A gripper's piston rod drives both fingers through this one cross pin, 3,000 a year. From the rod's axis, the pin spans a slot out to 2.1 mm on each side. Beyond that, two steel ears with 2.00 mm holes reach to the rod's 3.98 mm radius. In the slot, two rollers with 2.08 mm bores, each 2 mm wide, turn on the pin in opposite directions, greased. Their middles are 1.05 mm from the axis. The assembled head has to slide through an 8.00 mm bronze bush, so nothing may stand out of it. The worst load is 324 N on one roller, when someone leans on a fingertip. The pin must not turn or wander in the ears.

At 2.02 mm, the pin is 0.02 mm larger than the ears' holes, so it presses in and stays without a clip, for which there is no room.

With the load on one roller and support at the middle of each ear, bending is 324 × 1.8 × 3.9 / 5.7 = 399 N mm. That makes about 490 MPa in a 2.02 mm pin. Soft steel would bend, so I use 100Cr6 at 60 HRC, which also gives the rollers a hard track.

The length is 7.2 mm. Both ends finish inside the rod's round head and cannot scratch the bush. Chamfers of 0.2 mm start the pin in its holes. It is turned and parted from drawn rod, hardened, then ground centreless to hold the press fit.

The model, in CadQuery:

```python
"""Drive pin."""

import cadquery as cq

EDGE = 0.2
DRIVE_PIN_D = 2.02
DRIVE_PIN_L = 7.2

result = (
    cq.Workplane("XY")
    .circle(DRIVE_PIN_D / 2)
    .extrude(DRIVE_PIN_L / 2, both=True)
    .faces("<Z or >Z")
    .edges()
    .chamfer(EDGE)
)
```
